The cameras in a sealed plastic robot head give off 10 W, and the way out for that heat is down through the head's neck into a metal foot. The foot's top and the underside of the metal camera base lie 26 mm apart, the plastic neck between them has a 48.3 mm bore, a cable in a 10 mm wide passage runs up the middle, and four M4 screws at (±13, ±13) mm from the axis pull foot and camera base together. Sixty are needed a year, and the joint must stay tight although plastic creeps.

Heat and clamping force want the same thing: solid metal from face to face. I fill the neck with a turned block of 6061-T6, 48 mm across and 26 mm long.

After the 14 mm cable bore and four 4.5 mm screw holes, about 1,590 mm² of metal is left. Its resistance is 0.026 / (167 × 0.00159) = 0.1 K/W, so 10 W costs about 1 K, plus what the two contact faces add. The plastic neck alone would hardly conduct.

The screws pass through the block and press it between foot and camera base. The plastic is outside that path, so its creep doesn't loosen them. The length must therefore be held by the block alone, and the neck made a little shorter.

With 0.15 mm of play a side it slides into the neck by hand, and adhesive fills that gap: the shorter neck isn't clamped, so without the bond the plastic head could shift on its foot. The block's end faces stay free of adhesive. It cures with foot and camera base screwed tight against the block: bonded too deep or too high, the block would leave one of them standing on plastic. The edges of rim and cable bore are chamfered 0.5 mm. It is parted from bar and drilled in a jig, and the screw holes are deburred at both ends, since a burr would hold the contact faces apart.

CAD program (FreeCAD, mm):

```python
"""Neck core."""

import FreeCAD as App
import Part
from FreeCAD import Vector

CLEAR = {2: 2.4, 2.5: 2.9, 3: 3.4, 4: 4.5, 5: 5.5, 6: 6.6}
FOOT_TOP = 32
NECK_SCREW = 13
HEAD_CABLE_D = 14
CORE_D = 48
CAMERA_BASE_Z = 58


def ring(bore, outside, z0, z1, edge=0):
    base = Vector(0, 0, z0)
    body = Part.makeCylinder(outside / 2, z1 - z0, base).cut(Part.makeCylinder(bore / 2, z1 - z0, base))
    if edge:
        body = body.makeChamfer(edge, [e for e in body.Edges if isinstance(e.Curve, Part.Circle)])
    return body


def above(points, z):
    return [Vector(x, y, z) for x, y in points]


def holes(places, d, depth):
    """Plain holes down from each place."""
    return [Part.makeCylinder(d / 2, depth, at, Vector(0, 0, -1)) for at in places]


def quartered(x, y):
    return [(x * a, y * b) for a in (-1, 1) for b in (-1, 1)]


NECK_SCREWS = quartered(NECK_SCREW, NECK_SCREW)

part = ring(HEAD_CABLE_D, CORE_D, FOOT_TOP, CAMERA_BASE_Z, 0.5)
part = part.cut(holes(above(NECK_SCREWS, CAMERA_BASE_Z), CLEAR[4], CAMERA_BASE_Z - FOOT_TOP))

result = part
Part.show(result)
```
